A hollow punch cuts film patches and carries them by vacuum. Your part joins the punch to the moving plate of its air cylinder and brings in the vacuum.

Zero is the punch's axis at the top of its head. The cylinder's plate is 22 mm above, 70 x 28 mm, with two M4 threads 13 mm to the left and right. Below zero a retainer, 6 mm thick and 24 mm deep from front to back, holds the punch's head. Its two M4 x 35 screws come up from below on the same centres and go on into the plate. The head is 11 mm across with a 0.5 mm chamfer, and has a 3 mm bore. It floats by 0.5 mm sideways and 0.1 mm in height, and the joint must stay tight at -85 kPa. The hose elbow has an M5 thread 4 mm long and a body 10.5 mm across, and must face the front.

The thrust is 235 N, 3,600 strokes an hour. 150 a year.

The block is a 22 mm spacer with an air passage in it. I mill it from 6061, 40 x 24 x 22 mm, and anodise it. It moves with every stroke, so light metal helps. The head bears on a ring between 10 and 6 mm in diameter, and 235 N on that is under 5 MPa.

The punch floats, so the vacuum joint has to be a face seal. An O-ring of 4 x 1 mm lies in a seat 6 mm wide and 0.75 mm deep in the underside. It is squeezed by 0.25 mm, and still by 0.15 mm when the head drops by its play. Moved 0.5 mm sideways, the punch's bore stays inside the ring.

From there a 2.5 mm hole goes up and meets a 2 mm cross hole to an M5 port in the front, at half height, where the elbow's body fits. Two 4.5 mm holes let the retainer's screws through.

CAD program (CadQuery, mm):

```python
"""Punch holder."""

import math
import cadquery as cq

PIPE = 9.73
CLEARANCE = {3: 3.4, 4: 4.5, 5: 5.5, 6: 6.6, 8: 9, 12: 13}
PITCH = {3: 0.5, 4: 0.7, 5: 0.8, 6: 1, 8: 1.25, 12: 1.75, PIPE: 0.907}
TAP_DRILL = {3: 2.5, 4: 3.3, 5: 4.2, 6: 5, 8: 6.8, 12: 10.2, PIPE: 8.8}
DRILL_POINT = 118
RUN_OUT = 3  # pitches of core hole under a blind thread
PUNCH_BORE = 2
SEAL_SEAT, VACUUM_BORE = (6, 0.75), 2.5  # for an O-ring 4 x 1
HOLDER_Z = 66
TOOL_PLATE_Z = 88
HOLDER_W, HOLDER_SCREWS, VACUUM_Z = 24, (-13, 13), 77


def drill_point(d):
    return d / 2 / math.tan(math.radians(DRILL_POINT / 2))


def stepped_hole(plane, origin, d, depth, drill, drill_depth):
    """A blind hole along the plane's y, with a narrower drilled hole running on under it."""
    return (
        cq.Workplane(plane, origin=origin)
        .polyline([
            (0, 0),
            (d / 2, 0),
            (d / 2, depth),
            (drill / 2, depth),
            (drill / 2, drill_depth),
            (0, drill_depth + drill_point(drill)),
        ])
        .close()
        .revolve(360, (0, 0, 0), (0, 1, 0))
    )


high, port = TOOL_PLATE_Z - HOLDER_Z, VACUUM_Z - HOLDER_Z

holder = (
    cq.Workplane("XY")
    .box(40, HOLDER_W, high, centered=(True, True, False))
    .faces(">Z")
    .workplane()
    .pushPoints([(x, 0) for x in HOLDER_SCREWS])
    .hole(CLEARANCE[4])
)

seal_and_vacuum = stepped_hole("XZ", (0, 0, 0), *SEAL_SEAT, VACUUM_BORE, port + 2)
punch_bore = (
    cq.Workplane("XZ", origin=(0, 0, port)).circle(PUNCH_BORE / 2).extrude(HOLDER_W)
)
thread = stepped_hole(
    "XY", (0, -HOLDER_W / 2, port), 5, 5.5, TAP_DRILL[5], 5.5 + RUN_OUT * PITCH[5]
)

result = holder.cut(seal_and_vacuum).cut(punch_bore).cut(thread)
```
